A guide arm of a welding carriage carries an upright that slides up and down and is clamped by one M5 screw. This piece connects the two. Datum: the screw's axis, on the face toward the upright.
- The upright is a channel 25 mm wide outside, 20 mm wide and 3 mm deep inside, in a web slotted for the screw. With the roller at its lowest, the upright's top end is 8.5 mm above the screw. It must stay square when the screw is tight.
- The arm is a steel bar, 16 high × 10 wide. Its end face is centred 25 mm to one side of the screw and 6 mm below it, 8 mm behind the datum. The joint to it is permanent.
- A guide roller on the upright takes 100 N along the arm, up to 92 mm below the screw.
- Spatter, outdoor storage.
- Two per carriage, so 600 a year.

One screw can't stop an upright from turning, so the channel has to. A raised key, 19.8 mm wide and 30 mm long, fits inside it with 0.2 mm play. With the roller at its lowest, the upright covers only 15 + 8.5 = 23.5 mm of the key. That lets the upright tilt by at most 0.2/23.5, or 0.8 mm at the roller. The key is 3.2 mm high against 3 mm of channel depth, so the screw pulls the web onto the key and not the flanges onto the shoulders.

The blank is 30 × 8 bright bar in S355, which welds readily to the arm's end. It is 42.5 mm long: half the upright's width on one side of the screw, and 30 mm on the other to cover the bar's end face. The 8 mm thickness also holds the M5 thread. Beside the key 4.8 mm of thickness is left, and the roller's 9.2 N m twists that 30 × 4.8 section to about 45 MPa. Milling cuts the two shoulders. Once welded, the tab and its arm are zinc-plated together against rust.

CAD program (build123d, mm):

```python
"""Arm tab. About its screw, on the face that lies in the upright's channel."""

from build123d import *

def both(size, centre=0):
    return centre - size, centre + size


UPRIGHT_W = 25
UPRIGHT_T = 6
UPRIGHT_WEB = 3
CHANNEL_W, CHANNEL_PLAY = 20, 0.2
KEYED_W, KEYED_H = CHANNEL_W - CHANNEL_PLAY, UPRIGHT_T - UPRIGHT_WEB + CHANNEL_PLAY
TAB_W = 30
TAB_T = 8
TAB_Y = -30
TAB_ENDS = (-UPRIGHT_W / 2, -TAB_Y)
WAYS = {"+X": (1, 0, 0), "-X": (-1, 0, 0), "+Y": (0, 1, 0), "-Y": (0, -1, 0), "+Z": (0, 0, 1), "-Z": (0, 0, -1)}
DOWN = (Align.CENTER, Align.CENTER, Align.MAX)


def face(way, level, points=((0, 0),), datum=Location()):
    """Places on the face that looks along `way`; each point gives the two other coordinates, in order."""
    axis = "XYZ".index(way[1])
    return [datum * Plane((*p[:axis], level, *p[axis:]), x_dir=(1, 0, 0) if axis == 2 else (0, 0, 1), z_dir=WAYS[way]).location for p in points]


def block(xs, ys, zs, mode=Mode.ADD):
    with Locations((min(xs), min(ys), min(zs))):
        Box(max(xs) - min(xs), max(ys) - min(ys), max(zs) - min(zs), align=Align.MIN, mode=mode)


def drilled(places, d, depth, lead=0):
    with Locations(*places):
        Cylinder(d / 2, depth, align=DOWN, mode=Mode.SUBTRACT)
        if lead:
            Cone(d / 2, d / 2 + lead, lead, align=DOWN, mode=Mode.SUBTRACT)


with BuildPart() as tab:
    block(TAB_ENDS, both(TAB_W / 2), (KEYED_H, TAB_T))
    block(both(KEYED_W / 2), both(TAB_W / 2), (0, KEYED_H))
    drilled(face("-Z", 0), 5, TAB_T)

result = tab.part
```
